An adjustable throttle for a small air passage in a cylinder's aluminium end cap. Depths run from the mouth of its hole.
- Hole: 6.5 mm reamed down to 10; M5 x 0.5 thread from 10.9 to 20.2; a 3 mm outlet whose edge lies at 22.95.
- Air enters from the side through a 2 mm hole at 19 and leaves by the outlet. The part must close that edge fully and open it gradually.
- Three lugs in the mouth reach to 2.5 mm from the axis, with their undersides at 2.7. They are formed after fitting and must stop the part from coming out.
- The user turns it with a 3 mm hexagon key, at up to 0.3 N m.
- It must hold its setting and seal 10 bar to the outside (O-ring 4.5 x 1).
- Quantity: 3,000 a year.

Everything here is round about one axis except the key socket, so it is turned from brass bar, which cuts cleanly at this size and runs well in an aluminium thread.

The tip tapers from 3.6 to 2.4 mm over 3.5 mm. It closes on the outlet's edge where it is 3 mm across, and opens slowly because one turn moves it only 0.5 mm. From shut, it has three turns until its head meets the lugs.

The head is 6.4 mm across, wide enough to catch under them. Its groove is 4.9 mm at the root, so the 1 mm O-ring has 0.8 mm of room in the 6.5 mm bore. That squeeze seals the hole, and its friction holds the setting.

The socket is broached 2.5 mm deep over a 3 mm drilling, which gives the chips somewhere to go.

CAD program (CadQuery, mm):

```python
"""Needle. z = 0 is the top of its head, 4.2 under the hole's mouth when shut, and it points to -Z."""

import math
import cadquery as cq

DRILL_POINT = 118
LEAD = 0.5  # lead-in chamfer
EDGE = 0.3  # broken edge
NEEDLE_BORE_D = 6.5
NEEDLE_THREAD = 5
NEEDLE_HEAD_D, NEEDLE_HEAD_L = NEEDLE_BORE_D - 0.1, 5.3
NEEDLE_KEY, NEEDLE_KEY_L, NEEDLE_KEY_DRILL_D, NEEDLE_KEY_DRILL_L = 3.05, 2.5, 3, 3  # for a 3 mm hexagon key
NEEDLE_GROOVE_AT, NEEDLE_GROOVE_W, NEEDLE_GROOVE_D = 3.2, 1.3, 4.9
NEEDLE_RELIEF_D, NEEDLE_RELIEF_L, NEEDLE_THREAD_END = 4.2, 1.3, 15  # forced past its stakes, it vents at the O-ring while its thread still holds
NEEDLE_STEM_D, NEEDLE_STEM_END, NEEDLE_TIP_D, NEEDLE_L = 3.6, 17, 2.4, 20.5


def point_l(d):
    """Length of a twist drill's point."""
    return d / 2 / math.tan(math.radians(DRILL_POINT / 2))


def revolved(profile):
    """A solid turned about Z from a closed half section of (depth, radius) points."""
    points = [(r, -depth) for depth, r in profile]
    return cq.Workplane("XZ").polyline(points).close().revolve(360, (0, 0), (0, 1))


def groove(at, width, d_top, d_root):
    """Four points of a square groove in a half section; a negative width runs toward the head."""
    return [(at, d_top / 2), (at, d_root / 2), (at + width, d_root / 2), (at + width, d_top / 2)]


head, thread = NEEDLE_HEAD_D / 2, NEEDLE_THREAD / 2
profile = [(0, 0), (0, head - EDGE), (EDGE, head), *groove(NEEDLE_GROOVE_AT, NEEDLE_GROOVE_W, NEEDLE_HEAD_D, NEEDLE_GROOVE_D),
           (NEEDLE_HEAD_L - EDGE, head), (NEEDLE_HEAD_L, head - EDGE), *groove(NEEDLE_HEAD_L, NEEDLE_RELIEF_L, NEEDLE_THREAD, NEEDLE_RELIEF_D)[1:],
           (NEEDLE_THREAD_END - LEAD, thread), (NEEDLE_THREAD_END, thread - LEAD), (NEEDLE_THREAD_END, NEEDLE_STEM_D / 2),
           (NEEDLE_STEM_END, NEEDLE_STEM_D / 2), (NEEDLE_L, NEEDLE_TIP_D / 2), (NEEDLE_L, 0)]
key_drill = revolved([(0, 0), (0, NEEDLE_KEY_DRILL_D / 2), (NEEDLE_KEY_DRILL_L, NEEDLE_KEY_DRILL_D / 2),
                      (NEEDLE_KEY_DRILL_L + point_l(NEEDLE_KEY_DRILL_D), 0)])
key = cq.Workplane("XY").polygon(6, NEEDLE_KEY / math.cos(math.pi / 6)).extrude(-NEEDLE_KEY_L)

needle = revolved(profile).cut(key_drill).cut(key)

result = needle
```
